In a satellite's flywheel unit, a wave spring presses on the upper bearing to take out its play. Something must hold the spring down. We need four a year.

Heights are from the top face of the bearing's housing, which is 42 mm across with a bore of 19 mm, chamfered to 19.8 mm. The spring, 14.6 mm inside and 18.6 mm outside, lies in that bore. It gives 50 N when its upper side is held exactly level with the top face. Three M2.5 screws on a 37 mm circle go down into threads below; their heads are 2.5 mm high.

A spacer 9.5 mm across turns with the shaft through the middle. The flywheel's spokes sweep past 4.4 mm above the top face, at up to 2,800 rpm, and must touch nothing.

Height is scarce. Of the 4.4 mm under the spokes, screw heads take 2.5 mm, so the part may use 1.9 mm at most. A flat disc 1 mm thick leaves 0.9 mm of running clearance.

It is enough, though the spring pushes the disc up, away from the housing, and only the screws hold it down. Each takes a third of the 50 N, about 17 N, some 10 mm outside the spring. At worst, with the spring's three crests midway between the screws, that puts about 140 N mm on the disc's 14 mm wide section. It bends the sheet at roughly 110 MPa at the edge of the middle hole, and 304 yields at about 205 MPa. That edge rises by about 0.1 mm, which takes some 4 N off a spring that is pressed from 3 mm to 1.6 mm.

The middle hole is 14 mm. That is smaller than the spring's 14.6 mm inside, so the spring can't climb out, and it clears the turning spacer by 2.25 mm all round. The outside matches the housing's 42 mm, and three 2.9 mm holes take the screws.

Stainless 304 sheet stays flat at this thickness and needs no coating. The whole outline is one laser cut, with no bend and no second operation except tumbling off the burr.

The model, in CadQuery:

```python
"""Spring retainer."""

import cadquery as cq

TOWER_R = 21
CAP_FIX_R = 18.5
CLEARANCE = {2.5: 2.9, 3: 3.4, 4: 4.5, 5: 5.5, 6: 6.6}

RETAINER_T = 1

retainer = (
    cq.Workplane("XY")
    .circle(TOWER_R)
    .circle(14 / 2)
    .extrude(RETAINER_T)
    .cut(
        cq.Workplane("XY")
        .polarArray(CAP_FIX_R, 0, 360, 3)
        .circle(CLEARANCE[2.5] / 2)
        .extrude(RETAINER_T)
    )
)

result = retainer
```
